Upper half and building deck of a toy robot. From the middle of the whole body's lower front edge: x left, y back, z up, in mm.
- Match the lower half: 60 wide, 105 long, rear notch 26 wide from y 75. Its rim, z 19.5, falls to 17 between y 36 and 47; its inner land is 0.4 higher.
- Deck at z 37.5, with peg grooves (4.1 round, 3 slot) in from both sides at y 7.5, 22.5, 82.5 and 97.5, and upright ones on the outer faces.
- Join posts with 2.4 holes: (±14.5, 23.8), seat z 18.2; (±20.5, 95.6), seat z 24.
- Hold down gear cases, top z 35.1, at (±17.7, 68).
- Clear 7 mm bearings at y 82.5, z 17, and a switch knob in the notch (x ±2, z 20.5); leave the status lamp beside it in view, as far as x 9.5.
- Pass bumper legs 8.5 wide at x ±18.5, top z 20.8; keep down their tails (x 23 to 25.8, y 29 to 32).
- Carry 50 N down at (0, 54).
- 15,000 a year.

The hand load and the many grooves settle this piece. I mould it in ABS, which is tough and holds the groove sizes. Walls and roof are 1.8 mm, and 1.6 mm at a sunk label panel. A roof strip as wide as its 56.4 mm span sees 50 x 56.4 / 4 = 705 N mm on 24 mm³, about 29 N/mm², against some 40 for ABS.

Each groove is 3.15 mm deep with a 1.2 mm wall behind it. The deck grooves run out through the sides, so a slide on each side can form them. The upright ones open at the deck and draw with the mould.

Four bosses with 1.8 mm pilot holes take thread-forming screws from below. Pads reach down to the gear cases, and a rib at y 30.5 stops each bumper tail 0.25 mm above its top. The edge rests on the lower half's inner land and so stays 0.4 mm clear of its outer rim, which gives an even shadow line.

The part in FreeCAD (millimetres):

```python
"""Upper shell."""

import math
import FreeCAD as App
import Part
from FreeCAD import Vector

SIDES = (1, -1)  # left (+x), right
DRAFT = 0.5
SHUT_OFF = 4  # the lean of an edge on which a mould's halves shut
LEAD_IN = 0.3
GRID = 15
HALF = GRID / 2
GROOVE_D = 4.1  # takes the system's 4 mm axle
GROOVE_SLOT = 3
GROOVE_CENTRE = 2.35
FLAT_GROOVE = 3.15
GROOVE_MOUTH = 4.2
GROOVE_WALL = 1.2
WIDTH, LENGTH, HEIGHT = 4 * GRID, 7 * GRID, 2.5 * GRID
NOTCH_X, NOTCH_Y = 13, 5 * GRID
NOSE_R, TAIL_R, EDGE_R = 2.5, 1, 0.5
WALL = 1.8
INNER_R = WALL / 2
AXLE_Y, AXLE_Z = 5.5 * GRID, 17
SEAM_FRONT_Z, SEAM_RAMP_Y, SEAM_R, SEAM_GAP = 19.5, (36, 47), 20, 0.4
STATIONS = [HALF + k * GRID for k in range(7)]
SLOT_H = 9.7
FRONT_SLOTS_X = (-1.5 * GRID, -HALF, HALF, 1.5 * GRID)
TOP_GROOVES = {STATIONS[0]: 3, STATIONS[1]: 0, STATIONS[5]: 20, STATIONS[6]: 20}  # y: x of the inner end
PANEL_X, PANEL_Y, BADGE_X, BADGE_Y, PANEL_DEPTH = 28.4, (33, 71), 20.3, (46, 62), 0.2
AXLE_BOSS_D, AXLE_BOSS_X = 10, 32
PILOT_D = 1.8
BOSS_D = 4.4
FRONT_POST, REAR_POST, REAR_POST_Z = (14.5, 23.8), (20.5, 95.6), 24
BAY_TOP = 14
BUMPER_Z = (4.9, 20.8)
LEG_X = 18.5
LEG_W = 8.5
LEG_PLAY = 0.25
RIB = 1.2
TAIL_X = (23, 25.8)
GUIDE_Y = 30.5
MODULE = 0.5
WORM_WHEEL_Z = 18
WORM_D = 5
WORM_GEAR_AT = Vector(68, 19.5, 0)  # y, z
CASE_X = (15, 25.4)
CASE_SPLIT = 17.7
CASE_WALL = 1.1
MOTOR_H = 15
MOTOR_Z = WORM_GEAR_AT.y + (WORM_D + MODULE * WORM_WHEEL_Z) / 2
CASE_TOP = MOTOR_Z + MOTOR_H / 2 + CASE_WALL
CASE_SCREWS = [(CASE_X[1] - CASE_WALL, 76, 27.6), (CASE_SPLIT, 42, BAY_TOP + BOSS_D / 2)]  # x where the bosses meet, y, z
CASE_PADS = ((WORM_GEAR_AT.x, 0), (CASE_SCREWS[1][1], 0.25))  # y, play: one holds the case down, the other only stops the motor's cradle
BEARING_D = 7
INNER_BOSS_X = 12
BOARD_Z, BOARD_T = 16.6, 1.6
SWITCH_BODY = (9, 5, 4.6)
SWITCH_WINDOW = (-3, 9.5)
WINDOW_TOP = BOARD_Z + BOARD_T + SWITCH_BODY[2] - 0.8
EYE_X = 1.5 * GRID


def about(centre, width):
    return centre - width / 2, centre + width / 2


def drafted(height):
    """How far a wall of this height leans in."""
    return height * math.tan(math.radians(DRAFT))


def outline(points, radii):
    """A closed wire; radii rounds the corners of these numbers."""
    corners = []
    for k, p in enumerate(points):
        if k not in radii:
            corners.append([p])
            continue
        r = radii[k]
        back = (points[k - 1] - p).normalize()
        on = (points[(k + 1) % len(points)] - p).normalize()
        half = back.getAngle(on) / 2
        reach = r / math.tan(half)
        middle = p + (back + on).normalize() * (r / math.sin(half) - r)
        corners.append([p + back * reach, middle, p + on * reach])
    edges = []
    for k, corner in enumerate(corners):
        edges.append(Part.LineSegment(corners[k - 1][-1], corner[0]).toShape())
        if len(corner) == 3:
            edges.append(Part.Arc(*corner).toShape())
    return Part.Wire(edges)


def upright(u, v, start, end, taper=True):
    """A block between two pairs of limits, from start to end; it narrows toward end by the draft, and has its size at start."""
    wires = []
    for z, d in ((start, 0), (end, drafted(abs(end - start)) if taper else 0)):
        x0, x1, y0, y1 = u[0] + d, u[1] - d, v[0] + d, v[1] - d
        wires.append(Part.makePolygon([
            Vector(x0, y0, z), Vector(x1, y0, z), Vector(x1, y1, z), Vector(x0, y1, z), Vector(x0, y0, z)]))
    return Part.makeLoft(wires, True, True)


def axle_cylinder(d, inner, outer):
    """A cylinder round the axle, on the left side."""
    return Part.makeCylinder(d / 2, outer - inner, Vector(outer, AXLE_Y, AXLE_Z), Vector(-1, 0, 0))


def screw_boss(at, top, foot):
    r = (BOSS_D + 0.3) / 2
    return Part.makeCone(r - drafted(top - foot), r, top - foot, Vector(*at, foot))


def pilot_hole(at, foot, depth):
    """A cored hole for a thread-forming screw, up from the foot of a boss, with its lead-in."""
    r = PILOT_D / 2
    lead_in = Part.makeCone(r + LEAD_IN, r, LEAD_IN, Vector(*at, foot))
    core = Part.makeCone(r, r - drafted(depth), depth - LEAD_IN, Vector(*at, foot + LEAD_IN))
    return lead_in.fuse(core)


def plan(z, inset=0.0, lean=0.0):
    """The chassis' U at the height z, so far inside its outer face; lean is what the draft takes off there."""
    least = INNER_R + 0.4 if inset >= WALL else 0.6
    nose, tail = max(NOSE_R - inset, least) - lean, max(TAIL_R - inset, least) - lean
    notch = TAIL_R + lean
    inset += lean
    x, n = WIDTH / 2 - inset, NOTCH_X + inset
    half = [(x, inset), (x, LENGTH - inset), (n, LENGTH - inset), (n, NOTCH_Y - inset)]
    points = [Vector(u, v, z) for u, v in half + [(-u, v) for u, v in half[::-1]]]
    return outline(points, dict(enumerate([nose, tail, tail, notch, notch, tail, tail, nose])))


def rounded_body(inset, top, radius):
    """The chassis' U from the axle's height up, with its top edges rounded."""
    body = Part.makeLoft([plan(AXLE_Z, inset), plan(top, inset, drafted(top - AXLE_Z))], True, True)
    return body.makeFillet(radius, [e for e in body.Edges if e.CenterOfMass.z > top - 0.01])


def below_seam(lift=0.0, reach=WIDTH):
    """All that lies under the seam, raised by lift."""
    front, rear = SEAM_FRONT_Z + lift, AXLE_Z + lift
    side = [(-reach, front), (SEAM_RAMP_Y[0], front), (SEAM_RAMP_Y[1], rear), (LENGTH + reach, rear), (LENGTH + reach, -reach), (-reach, -reach)]
    wire = outline([Vector(-reach, y, z) for y, z in side], {1: SEAM_R, 2: SEAM_R})
    return Part.Face(wire).extrude(Vector(2 * reach, 0, 0))


HOUSING_W, HOUSING_DEPTH, HOUSING_END = GROOVE_D + 2.8, FLAT_GROOVE + GROOVE_WALL, WIDTH / 2 - 3.8
UPPER_SLOTS = [((x, 0), (0, -1)) for x in FRONT_SLOTS_X] + [((s * WIDTH / 2, y), (s, 0)) for s in SIDES for y in TOP_GROOVES]
UPPER_SLOTS += [((s * EYE_X, LENGTH), (0, 1)) for s in SIDES] + [((0, NOTCH_Y), (0, 1))]


def at_slots(shape):
    """Copies of a shape, made for a wall that faces +x at the origin, at all the upright slots."""
    return [
        shape.rotated(Vector(0, 0, 0), Vector(0, 0, 1), math.degrees(math.atan2(out[1], out[0]))).translated(Vector(*at, 0))
        for at, out in UPPER_SLOTS]


def slot():
    """An upright groove in a wall, open at the top; it has its size where a peg sits."""
    top, bottom = HEIGHT + 1, HEIGHT - SLOT_H
    wide, narrow = drafted(HALF + 1), drafted(SLOT_H - HALF)
    r = GROOVE_D / 2
    bore = Part.makeCone(r - narrow, r + wide, top - bottom, Vector(-GROOVE_CENTRE, 0, bottom))
    neck = upright((-2 - wide, 1 + wide), about(0, GROOVE_SLOT + 2 * wide), top, bottom)
    flat = upright(about(0, 2 * (FLAT_GROOVE + wide)), about(0, GRID + 2 * wide), top, bottom)
    return bore.fuse(neck).common(flat).removeSplitter()


def cross_groove(y, inner):
    """A groove across the top to the left side, with the open mouth at which a peg goes in."""
    length = WIDTH / 2 + 1 - inner
    bore = Part.makeCylinder(GROOVE_D / 2, length, Vector(inner, y, HEIGHT - GROOVE_CENTRE), Vector(1, 0, 0))
    neck = Part.makeBox(length, GROOVE_SLOT, 3, Vector(inner, y - GROOVE_SLOT / 2, HEIGHT - 2))
    flat = Part.makeBox(length, GRID, 2 * FLAT_GROOVE, Vector(inner, y - HALF, HEIGHT - FLAT_GROOVE))
    mouth = upright((WIDTH / 2 - FLAT_GROOVE - 0.1, WIDTH / 2 + 1), about(y, GROOVE_MOUTH), HEIGHT - FLAT_GROOVE, HEIGHT + 1, False)
    return bore.fuse(neck).common(flat).fuse(mouth).removeSplitter()


def mirrored(features):
    """Features of the left side, with their twins on the right."""
    return [*features, *(feature.mirror(Vector(0, 0, 0), Vector(1, 0, 0)) for feature in features)]


def leg_window(bottom, top):
    return upright(about(LEG_X, LEG_W + 2 * LEG_PLAY), (-1, WALL + 0.5), bottom, top, False)


def gateway(x, z, y):
    """An opening along y that has its width at the top and widens downward, so that the steel which forms it shuts on a slope."""
    flare = (z[1] - z[0]) * math.tan(math.radians(SHUT_OFF))
    wire = Part.makePolygon([
        Vector(x[0] - flare, y[0], z[0]), Vector(x[1] + flare, y[0], z[0]),
        Vector(x[1], y[0], z[1]), Vector(x[0], y[0], z[1]), Vector(x[0] - flare, y[0], z[0])])
    return Part.Face(wire).extrude(Vector(0, y[1] - y[0], 0))


def switch_window(end=NOTCH_Y + 1):  # for the power switch and its lamp
    return gateway(SWITCH_WINDOW, (AXLE_Z, WINDOW_TOP), (NOTCH_Y - 3, end))


def make_upper_shell():
    ceiling, under = HEIGHT - WALL, HEIGHT - HOUSING_DEPTH
    sunk, bosses = ceiling + 0.4, ((FRONT_POST, BOARD_Z + BOARD_T), (REAR_POST, REAR_POST_Z))
    shell = rounded_body(0, HEIGHT, EDGE_R).cut(rounded_body(WALL, ceiling, INNER_R))
    shell = shell.fuse(mirrored([axle_cylinder(AXLE_BOSS_D, WIDTH / 2 - 0.5, AXLE_BOSS_X)])).removeSplitter()
    shell = shell.cut(below_seam(SEAM_GAP))
    # Walls behind the slots and under the grooves
    housings = at_slots(upright((-HOUSING_DEPTH - 0.1, -1.2), about(0, HOUSING_W), sunk, HEIGHT - SLOT_H - GROOVE_WALL))
    for y, inner in TOP_GROOVES.items():
        housing = upright((inner - GROOVE_WALL if inner else -HOUSING_END, HOUSING_END), about(y, HOUSING_W - 0.4), sunk, under)
        housings += mirrored([housing]) if inner else [housing]
    shell = shell.fuse(housings).removeSplitter()
    # Screw bosses, the rib that guides each bumper leg's tail and two pads on each gear case
    shell = shell.fuse(mirrored([
        *(screw_boss(at, sunk, foot) for at, foot in bosses),
        upright((TAIL_X[0], WIDTH / 2 - RIB), about(GUIDE_Y, RIB + 0.2), sunk, BUMPER_Z[1] + LEG_PLAY),
        *(upright(about(CASE_SPLIT, 2 * RIB), about(y, 2 * RIB), sunk, CASE_TOP + play, False) for y, play in CASE_PADS)]))
    shell = shell.removeSplitter()
    shell = shell.cut(mirrored([
        *(pilot_hole(at, foot, under - foot) for at, foot in bosses),
        leg_window(AXLE_Z, BUMPER_Z[1] + LEG_PLAY),
        axle_cylinder(BEARING_D + 0.1, INNER_BOSS_X, WIDTH)]))
    shell = shell.cut(switch_window())
    shell = shell.cut(at_slots(slot())).removeSplitter()
    shell = shell.cut(mirrored([cross_groove(y, inner) for y, inner in TOP_GROOVES.items()])).removeSplitter()
    # Sunk label panel round the maker's badge
    panel = upright(about(0, 2 * PANEL_X), PANEL_Y, HEIGHT - PANEL_DEPTH, HEIGHT, False)
    badge = upright(about(0, 2 * BADGE_X), BADGE_Y, HEIGHT - PANEL_DEPTH, HEIGHT, False)
    return shell.cut(panel.cut(badge)).removeSplitter()


result = make_upper_shell()
Part.show(result)
```
